We need 400,000 a year of the upper half of a quadcopter's folding arm, which holds a motor can, 6 x 15 mm, upright 16 mm from the pivot with its top 25.1 mm above ground, and swings 107 degrees anticlockwise under a lug at 18.1 on a 7.2 mm journal, 1 mm deep. With the arm open along 0 degrees, the journal is set 0.1 mm off the pivot toward 130 degrees, away from the finger, and a 3.35 mm post stands on the pivot itself; fixed stops inside radius 3.5, from height 14.4 up, have faces at 24 and 173 degrees, and a sprung finger at -50, ridge at radius 4.05 and top at 17.95, must hold the arm at both ends against 0.8 mN m, while a hand may add 10 N at the motor. The lower half, joined at height 14.5, has a 10.7 mm barrel bored 8.8 with a notch 1.2 deep from 150 to 178 degrees, and a motor cup, cut away over 102 degrees to 12.6 at its outer end, where a sprung loop (inner radius 4.15) has an eye 3 mm wide, top edge 15.7; two 0.5 mm leads pass between.

The joint at 14.5 mm lets barrel, lead channel and motor sleeve all be cored from below, so the piece is moulded in ABS without slides.

The sleeve's bore narrows from 6.1 to 5.92 mm, so the can slides in and is gripped only over its upper 4 mm, under a closed ring. Four windows open the upper sleeve. At the outer end a tongue reaches down behind the lower half's loop. Its ramped nub springs the loop by 0.3 mm and leaves 0.2 mm under the eye's edge, so that it clicks in fully. A key, slightly wider than the notch, lines up the barrel halves.

Inside the barrel, a tooth 42 degrees wide runs 0.2 mm under the journal. At 10 N it meets a stop with 160 / 2.8 = 57 N and bends at about 19 MPa at its root, which ABS bears. Two notches press the finger by 0.09 mm; between them a hollow lets it rest unbent.

CAD program (CadQuery, mm):

```python
"""Arm."""

from math import cos, radians, sin
import cadquery as cq

RIB_DRAFT = 0.6
SEAM = 14.5                        # shells, arms and pods all part at this height
ARM = 16.0
FOLD = 107
LUG_LOW, LUG_HIGH = (8.0, 9.6), (18.1, 19.6)
BARREL_D, END_PLAY, BARREL_SEAM = 10.7, 0.15, -38
BARREL_BORE = 7.4
COVER_BORE = 8.8
SPIGOT = 1.0
BARREL_KEY = (150, 178, 1.2)       # from and to in degrees, and depth
CLICK_AT = -50
CLICK_LAND = 17.0
CLICK_PRELOAD = 0.09
CLICK_HEAD = (3.02, 3.45, 4.05, 0.75, 0.15)
TOOTH_AT, TOOTH_SPAN, TOOTH_R = 45, 42, 2.05
BARREL_WINDOW = (118, 136, 10.8, 16.9)   # from and to, in degrees round the barrel and in height
BAR_W, BAR_H, BAR_WALL = 4.9, 6.6, 1.05
POD_D, POD_TOP_D, POD_TOP = 8.2, 8.0, 26.2
WINDOW_W, WINDOW_Z = 3.3, 21.3
LOOP_ROOT, TONGUE_SPAN = 12.6, 102
NUB_SPAN, NUB, NUB_TOP = 30, 0.35, 15.5
MOTOR_D = 6.0
MOTOR_TOP = 25.1


def polar(r, angle):
    return r * cos(radians(angle)), r * sin(radians(angle))


def pin(d, z0, z1, angle=RIB_DRAFT):
    """Round post or hole on the z axis, d across at z0."""
    return cq.Workplane("XY", origin=(0, 0, z0)).circle(d / 2).extrude(z1 - z0, taper=angle)


def turned(points, a0=0, a1=360):
    """A body of revolution about z through (radius, z), from a0 to a1 in degrees."""
    return (
        cq.Workplane("XZ")
        .polyline(points).close()
        .revolve(a1 - a0, (0, 0, 0), (0, 1, 0))
        .rotate((0, 0, 0), (0, 0, 1), a0)
    )


def sector(r0, r1, a0, a1, z0, z1, lean=0.0):
    """Part of a ring; at z1 it reaches lean further out."""
    return turned([(r0, z0), (r1, z0), (r1 + lean, z1), (r0, z1)], a0, a1)


BARREL_Z = (LUG_LOW[1] + END_PLAY, LUG_HIGH[0] - END_PLAY)
TOOTH_TOP = LUG_HIGH[0] - SPIGOT - 0.2


def click_section(back, shoulder, ridge, half, flat):
    """Corners of the click finger's section, its ridge toward +x."""
    side = [(back, half), (shoulder, half), (ridge, flat)]
    return [(x, -y) for x, y in side] + side[::-1]


def bar(wall, x0, x1):
    """The arm between barrel and pod, or the wire channel in it."""
    return (
        cq.Workplane("YZ", origin=(x0, 0, SEAM))
        .slot2D(BAR_H - 2 * wall, BAR_W - 2 * wall, 90)
        .extrude(x1 - x0)
    )


def barrel_cuts():
    """Window, upright seam and wire channel, which both halves of a barrel share."""
    x, y = polar(BARREL_D / 2 + 0.15, BARREL_SEAM)
    seam = (
        cq.Workplane("XY", origin=(x, y, LUG_LOW[1]))
        .transformed(rotate=(0, 0, BARREL_SEAM + 45))
        .rect(0.55, 0.55)
        .extrude(LUG_HIGH[0] - LUG_LOW[1])
    )
    return sector(1, BARREL_D, *BARREL_WINDOW).union(seam).union(bar(BAR_WALL, 1, ARM - 1))


def click_track():
    """What the click finger needs of the upper barrel: room under the land, a notch at each end of the fold, and a hollow between them in which it rests unbent."""
    back, shoulder, ridge, half, flat = CLICK_HEAD
    opened, folded = CLICK_AT, CLICK_AT - FOLD
    height = BARREL_Z[1] - SEAM
    track = sector(1, ridge + 0.25, folded - 22, opened + 22, CLICK_LAND, SEAM, 0.05)
    hollow = (
        cq.Workplane("XY", origin=(0, 0, SEAM))
        .moveTo(*polar(ridge + 0.1, opened - 27))
        .threePointArc(polar(ridge + 0.1, opened - FOLD / 2), polar(ridge + 0.1, folded + 27))
        .lineTo(*polar(shoulder, folded + 12))
        .lineTo(0, 0)
        .lineTo(*polar(shoulder, opened - 12))
        .close()
        .extrude(height)
    )
    track = track.union(hollow)
    # each notch is narrower than the ridge, so that the finger presses in it
    notch = (
        cq.Workplane("XY", origin=(0, 0, SEAM))
        .polyline(click_section(back - 1, shoulder - CLICK_PRELOAD, ridge - CLICK_PRELOAD + 0.1, half, flat - 0.1))
        .close()
        .extrude(height)
    )
    for a in (opened, folded):
        track = track.union(notch.rotate((0, 0, 0), (0, 0, 1), a))
    return track


def make_sleeve():
    """Motor sleeve, upright on the z axis."""
    sleeve = turned([
        (0, SEAM), (POD_D / 2, SEAM), (POD_D / 2 - 0.08, WINDOW_Z),
        (POD_TOP_D / 2, POD_TOP - 0.5), (POD_TOP_D / 2 - 0.5, POD_TOP), (0, POD_TOP),
    ])
    window = (
        cq.Workplane("YZ", origin=(MOTOR_D / 2 - 0.6, 0, 0))
        .polyline([
            (-WINDOW_W / 2, WINDOW_Z), (WINDOW_W / 2, WINDOW_Z),
            (WINDOW_W / 2 + 0.12, POD_TOP + 1), (-WINDOW_W / 2 - 0.12, POD_TOP + 1),
        ])
        .close()
        .extrude(2)
        .edges("|X").edges("<Z").fillet(0.9)
    )
    for a in range(45, 360, 90):
        sleeve = sleeve.cut(window.rotate((0, 0, 0), (0, 0, 1), a))
    sleeve = sleeve.union(pin(MOTOR_D - 0.08, MOTOR_TOP, POD_TOP, 0))
    # a tongue reaches down behind the cover's loop, and carries the ramped nub that the loop hooks over
    r = POD_D / 2
    tongue = sector(MOTOR_D / 2 + 0.2, r, 1 - TONGUE_SPAN / 2, TONGUE_SPAN / 2 - 1, LOOP_ROOT + 0.1, SEAM)
    nub = turned(
        [(r - 0.5, SEAM - 1), (r, SEAM - 1), (r + NUB, SEAM), (r + NUB, NUB_TOP), (r - 0.5, NUB_TOP)],
        -NUB_SPAN / 2, NUB_SPAN / 2,
    )
    return sleeve.union(tongue).union(nub)


def make_arm():
    """Upper half of an arm: barrel, channel and motor sleeve. The pivot is the z axis."""
    above_seam = cq.Workplane("XY", origin=(0, 0, SEAM)).box(ARM, 2 * BAR_W, BAR_H, centered=(False, True, False))
    part = (
        pin(BARREL_D, SEAM, BARREL_Z[1])
        .union(bar(0, 2, ARM - 1).intersect(above_seam))
        .union(make_sleeve().translate((ARM, 0, 0)))
        .cut(pin(BARREL_BORE + 0.1, SEAM, BARREL_Z[1], 0.8))
        .cut(barrel_cuts())
        .cut(click_track())
    )
    tooth = sector(TOOTH_R, BARREL_BORE / 2 + 0.3, TOOTH_AT - TOOTH_SPAN / 2, TOOTH_AT + TOOTH_SPAN / 2, SEAM, TOOTH_TOP)
    # a key, tight in a notch of the cover, clocks the two halves of the barrel and keeps them together
    key = (
        sector(COVER_BORE / 2, BARREL_D / 2, BARREL_KEY[0] - 0.2, BARREL_KEY[1] + 0.2, SEAM + 0.1 - BARREL_KEY[2], SEAM)
        .faces("<Z").edges("%LINE").chamfer(0.3)
    )
    motor = turned([
        (0, SEAM), (MOTOR_D / 2 + 0.2, SEAM), (MOTOR_D / 2 + 0.055, SEAM + 0.3),
        (MOTOR_D / 2 - 0.04, MOTOR_TOP), (1.4, MOTOR_TOP), (1.4, POD_TOP), (0, POD_TOP),
    ])
    return part.union(tooth).union(key).cut(motor.translate((ARM, 0, 0)))


result = make_arm()
```
